After its last turn on a drum, the 4 mm aramid rope of a flying camera needs its tail held. Optical fibre runs in its core, so it may be squeezed by 15% at most.

The datum is the rope's centre line at the middle of your post. Two side plates, 23.9 mm apart inside, carry the post on M4 screws, 11 mm forward and back and 5.5 mm below the line. The rope runs 7 mm to one side of the mid-plane; it comes off the top of the drum 9.45 mm to that same side. A flat clamp plate, 30 mm long, closes from above with two M4 screws on the mid-plane, 4.5 mm forward and back.

The drum's axis lies 42 mm behind and 32.1 mm below the datum; wound rope reaches 34.1 mm radius. An 8 mm sleeve on the rope's end bears on the post's front end with 170 N. Outdoor use; 40 a year.

Squeeze must not depend on how hard someone tightens the screws. The groove is therefore 3.4 mm deep for a 4 mm rope: the clamp plate seats on metal once the rope is pressed by 15%. That is the limit itself, so the depth is toleranced 3.4 +0.1/0 mm, which presses the rope by 12.5 to 15%: a groove of 3.3 mm would press it by 17.5%. At 4.4 mm wide, the groove lets the rope spread.

The post is a plain block, milled from 6061 and anodised. It is 23.9 mm wide to fill the gap between the plates and 30 mm long to match the clamp. Its 11 mm depth leaves 1.2 mm between its lower rear corner and the wound rope.

Four M4 threads go right through, two across and two down, so there are no blind holes to trap water. They are spaced so that 2.5 mm of metal remains between crossing holes. The end face is flat and square, and the sleeve bears on it round the groove.

The groove's rear mouth is rounded to a radius of 1 mm, on its floor and both walls. The rope enters there under 170 N and 5° aslant, 2.45 mm across in 27 mm, and would chafe on sharp edges. The clamp plate closes the mouth from above and presses 0.3 mm into the rope, so its designer is asked to round the plate's lower rear edge to 1 mm too.

CAD program (CadQuery, mm):

```python
"""Tail post. x points forward along the rope and y up to the clamp; the origin is on the mid-plane, level with the rope's centre line, which runs at z = 7."""

import cadquery as cq

DRUM_W = 23.9
TAIL_L = 30
TAIL_T = 11
TAIL_LANE = 7
TAIL_GROOVE = (4.4, 3.4)  # the clamp seats on its post when the rope is squeezed by 15%, so that it spares the fibre; depth +0.1/0
TAIL_MOUTH_R = 1  # the rope enters the groove aslant
TAIL_SCREWS, TAIL_CLAMP_SCREWS = [(-11, -5.5), (11, -5.5)], [(-4.5, 0), (4.5, 0)]


def make_tail_post():
    width, depth = TAIL_GROOVE
    post = cq.Workplane("XY").box(TAIL_L, TAIL_T, DRUM_W).translate((0, (depth - TAIL_T) / 2, 0))
    post = post.cut(cq.Workplane("XY").box(TAIL_L, depth, width).translate((0, 0, TAIL_LANE)))
    mouth = cq.selectors.BoxSelector(
        (-TAIL_L / 2 - 0.1, -depth / 2 - 0.1, TAIL_LANE - width / 2 - 0.1),
        (-TAIL_L / 2 + 0.1, 0.1, TAIL_LANE + width / 2 + 0.1),
    )
    post = post.faces("<X").edges(mouth).fillet(TAIL_MOUTH_R)  # the groove's floor and walls at its rear mouth
    return (
        post.copyWorkplane(cq.Workplane("XY", origin=(0, 0, DRUM_W / 2)))
        .pushPoints(TAIL_SCREWS)
        .hole(4)
        .copyWorkplane(cq.Workplane("XZ", origin=(0, depth / 2 - TAIL_T, 0)))
        .pushPoints(TAIL_CLAMP_SCREWS)
        .hole(4)
    )


result = make_tail_post()
```
